Design the sacrificial element for the end stops of a large robot arm's base and shoulder joints. It sits on a flat iron face and, if the control fails, is struck squarely on its free end by a steel or iron face that is only 35 mm high in one place. That face turns as it presses on: at the shoulder about the joint's axis, at the base about the pivot of a lever, 90 mm to the side of the element's axis and 22 mm behind the face. It works once and is then replaced on site with hand tools.

- Energy: 6.1 kJ at the base, 5.8 kJ at the shoulder.
- Force: at the shoulder it acts 221 mm from the axis and must hold more than 35 kN m, twice the drive's peak. The castings behind it should not see more than 180 kN.
- Travel: 45 mm at most. Free length: up to 75 mm.
- The iron it sits on is thick enough to be tapped.

Each arm has four, so 1200 a year. Indoors, dusty, some grease.

35 kN m at 221 mm is 158 kN, so the force has to stay between 158 and 180 kN over the whole stroke. A steel cup that folds up comes near that, though its force waves from fold to fold; rubber or a spring would also throw the arm back.

The outside is Ø35, so that the full rim lands on the narrow striking face. A 4 mm wall has π x 31 x 4 = 390 mm² of section. At a flow stress of about 430 MPa for S355 it folds at 168 kN. Taking 6.1 kJ needs 36 mm; the 75 mm cup has 69 mm of wall above its floor and should give 45 mm, or 7.6 kJ. Both force and stroke are estimates to be tested. S355 also varies too much for the band of 158 to 180 kN: its tensile strength may lie anywhere from 470 to 630 MPa, and a cup from a strong bar can fold at about 200 kN. So cups from each heat of bar are crushed before the rest are turned, and the bore is set to bring the force back to 168 kN. For that strong bar it grows to about Ø28.4, which leaves a 3.3 mm wall.

The 45 mm must also cover the edge that the turning face presses deepest. At the shoulder the face turns 9 degrees and that edge shortens by 37 mm, which is within it. At the base the lever turns 21 degrees and the edge shortens by 43 mm, which is within it too: the cup is solid there only when its middle has gone 38 mm and taken 6.4 kJ. A 66 mm cup would give 39 mm, and be solid there at 33 mm and 5.5 kJ, 0.6 kJ too little. So the cup takes all of the 75 mm that it may. That needs 9 mm more room than the shorter cup: the base's designer is asked to set its two seats 9 mm further from the lever, and the turret's designer to set the shoulder's two striking faces 9 mm further back.

A 6 mm floor with a Ø9 hole takes one M8 screw from inside the Ø27 bore. Floor and screw head need 14 mm, well within the 30 mm that remains after the crush. The cup is turned from bar, which keeps the wall even.

CAD program (build123d, mm):

```python
"""Crush tube."""

from typing import NamedTuple
from build123d import *

LEAD_IN = 0.8  # chamfer of a turned profile, unless another is given
CRUSH_D, CRUSH_WALL, CRUSH_LENGTH, CRUSH_FLOOR = 35, 4, 75, 6  # the bore, and so the wall, is set for each heat of bar to fold at 168 kN
CLEARANCE = {3: 3.4, 4: 4.5, 5: 5.5, 6: 6.6, 8: 9, 10: 11, 12: 13.5, 16: 17.5}
WAY = {"+X": (1, 0, 0), "-X": (-1, 0, 0), "+Y": (0, 1, 0), "-Y": (0, -1, 0), "+Z": (0, 0, 1), "-Z": (0, 0, -1)}
ADD = Mode.ADD
CUT = Mode.SUBTRACT


def facing(up, at=(0, 0, 0), turn=0):
    """A place whose z points along up; its x is the piece's x, or y where up lies along x."""
    return Plane(at, (0, 1, 0) if "X" in up else (1, 0, 0), WAY[up]).location * Rot(0, 0, turn)


def spun(profile, axis="Z", at=(0, 0, 0), mode=ADD):
    """Revolves a closed profile of (diameter, place along the axis)."""
    plane = Plane(facing("+" + axis, at))
    face = Face(Wire.make_polygon([plane.from_local_coords((d / 2, 0, z)) for d, z in profile]))
    revolve(face, Axis(plane.origin, plane.z_dir), mode=mode)


def steps(*rows, edge=LEAD_IN):
    """One side of a turned profile from rows of (diameter, from, to); both ends and each outer corner are chamfered. A negative edge makes it a bore."""
    points = []
    for k, (d, a, b) in enumerate(rows):
        first, last = (not 0 <= j < len(rows) or (d - rows[j][0]) * edge > 2 * edge * edge for j in (k - 1, k + 1))
        points += [(d - 2 * edge, a), (d, a + abs(edge))] if first else [(d, a)]
        points += [(d, b - abs(edge)), (d - 2 * edge, b)] if last else [(d, b)]
    return points


class Turned(NamedTuple):
    """Outside and bore as (diameter, z), both with z rising."""
    outside: list
    bore: list = []

    def profile(self):
        a, b = self.outside[0][1], self.outside[-1][1]
        inner = self.bore or [(0, a), (0, b)]
        return self.outside + [(0, b)] * (inner[-1][1] < b) + inner[::-1] + [(0, a)] * (inner[0][1] > a)


def machine(seats=(), holes=()):
    for seat in seats:
        add(seat.room(), mode=CUT)
    if holes:
        add([room for h in holes for room in h.rooms()], mode=CUT)


def crush_shape(length):
    return Turned(steps((CRUSH_D, 0, length), edge=0.5), [(CLEARANCE[8], 0), (CLEARANCE[8], CRUSH_FLOOR), (CRUSH_D - 2 * CRUSH_WALL, CRUSH_FLOOR), (CRUSH_D - 2 * CRUSH_WALL, length)])


CRUSH_SHAPE = crush_shape(CRUSH_LENGTH)
shape = CRUSH_SHAPE
seats = ()
holes = ()

with BuildPart() as piece:
    spun(shape.profile())
    machine(seats, holes)

result = piece.part
```
